Each end of a test table's main axis has two angular contact bearings, back to back in a ground bore. Design the spacer for their outer rings; we need 16 a year.

The rings measure 380 mm outside, 350 mm inside and 46 mm wide. Their 380 mm seat is 126.5 mm deep, from a shoulder to a clamp ring. The inner rings have a spacer of their own, 309 mm outside, whose length is matched to yours to set the preload.

At one end of the axis the outer rings must be shut in, so that they locate it. At the other end they are only held apart, and the pair slides in its seat as the machine warms. The clamp ring's screws can press with up to 300 kN. The bearings run in grease.

Two bearings take 92 mm of the 126.5 mm seat and leave 34.5 mm. Split in three, that is 11.5 mm. One spacer then serves every place: three of them shut the locating pair in, one between the bearings and one on each side, and the floating end uses one alone.

The ring is 379.8 mm outside, which slides into the seat, and 351 mm inside. It covers the bearing ring's face and stays 21 mm clear of the inner spacer. Its area is π/4 × (379.8² − 351²) = 16,500 mm², so 300 kN gives 18 MPa.

Preload depends on microns of length, so the faces must stay flat and unmarked: alloy steel 42CrMo4, hardened and ground. At this size a ring laser-cut from plate wastes less work than one turned from a billet. The laser leaves 1 mm a side on the outside, which is ground to 379.8 mm after hardening, as neither cutting nor hardening keeps within the 0.2 mm of play in the seat. The spacer between two bearings is ground to length together with their inner spacer, for the preload. At the locating end the other two are then ground until the filled stack stands 0.02 mm proud of the seat; the middle one is left alone, or the preload would change.

The model, in CadQuery:

```python
"""Pitch outer spacer."""

import cadquery as cq

rings = (280, 380, 46, 15)  # bore, outside, width, thickness of a ring
gap = 11.5  # between the two bearings
outer_land = rings[1] - 2 * rings[3] + 2

inside, outside, length = outer_land - 1, rings[1] - 0.2, gap

result = cq.Workplane("XY").circle(outside / 2).circle(inside / 2).extrude(length)
```
